- Carries a pair of track rollers, one on each side of a support. It does not turn.
- Datum: middle of the support, which is 40 mm wide with a 12 mm cross hole.
- On each side, from the support outwards: an 8 mm spacer, a 6 mm ball bearing, an 8 mm spacer and another 6 mm bearing. All slide on by hand, and the bearings have 12 mm bores.
- The stack ends 48 mm from the datum, where a washer 15 mm across with a 5.3 mm hole must clamp the inner rings.
- Worst load: the weight on a whole track, 780 N, on one roller's crown, 45 mm from the datum.
- Needed: 2,000 a year, for use in wet sand.

The bending is worst where the axle leaves the support, 25 mm inside the roller's crown. There 780 N × 25 mm on a solid 12 mm bar gives 19,500 / 169 = 115 MPa. Aluminium 6061-T6 yields at about 275 MPa, and since the axle stands still, the load does not reverse with every turn. Steel isn't needed.

The axle is turned to 11.99 mm, so that bearings and spacers slide on with little play. It is 95.6 mm long, 0.2 mm short of the stack at each end. The washers therefore press on the inner rings and not on the axle, and that clamps the stack against the support.

Each end has an M5 thread 13 mm deep. Its drilled hole stops about 11 mm outside the support's face, so the most loaded section stays solid. Chamfers of 0.5 mm lead the bearings on.

The part in OpenSCAD (millimetres):

```openscad
// Roller axle.

$fn = 96;

LEFT = -1;
RIGHT = 1;
SIDES = [LEFT, RIGHT];
TAP_PITCH = 0.8;  // M5
CHAMFER = 0.5;
BEAM_W = 40;
RACE_W = 6;
ROLLER_SPACER_L = 8;
RACE_VS = [for (k = [0:1]) BEAM_W / 2 + ROLLER_SPACER_L + k * (RACE_W + ROLLER_SPACER_L)];
JOURNAL_D = 11.99;
ROLLER_AXLE_V = RACE_VS[1] + RACE_W - 0.2;
ROLLER_THREAD = 13;
eps = 0.01;

// Depth to the drill's shoulder for a blind thread of that depth.
function drilled(depth) = depth + 3 * TAP_PITCH;

// Blind tapped hole, up from the origin: the thread, and the tap drill's hole beyond it.
module tapped(d, depth) {
    core = (d - TAP_PITCH) / 2;
    rotate_extrude()
        polygon([
            [0, -eps],
            [d / 2, -eps],
            [d / 2, depth],
            [core, depth],
            [core, drilled(depth)],
            [0, drilled(depth) + 0.6 * core]
        ]);
}

// Cylinder about the origin with both ends chamfered.
module chamfered_rod(r, h, c) {
    rotate_extrude()
        polygon([
            [0, -h / 2],
            [r - c, -h / 2],
            [r, -h / 2 + c],
            [r, h / 2 - c],
            [r - c, h / 2],
            [0, h / 2]
        ]);
}

module axle() {
    difference() {
        chamfered_rod(JOURNAL_D / 2, 2 * ROLLER_AXLE_V, CHAMFER);
        for (s = SIDES)
            translate([0, 0, s * ROLLER_AXLE_V])
                rotate([s == RIGHT ? 180 : 0, 0, 0])
                    tapped(5, ROLLER_THREAD);
    }
}

axle();
```
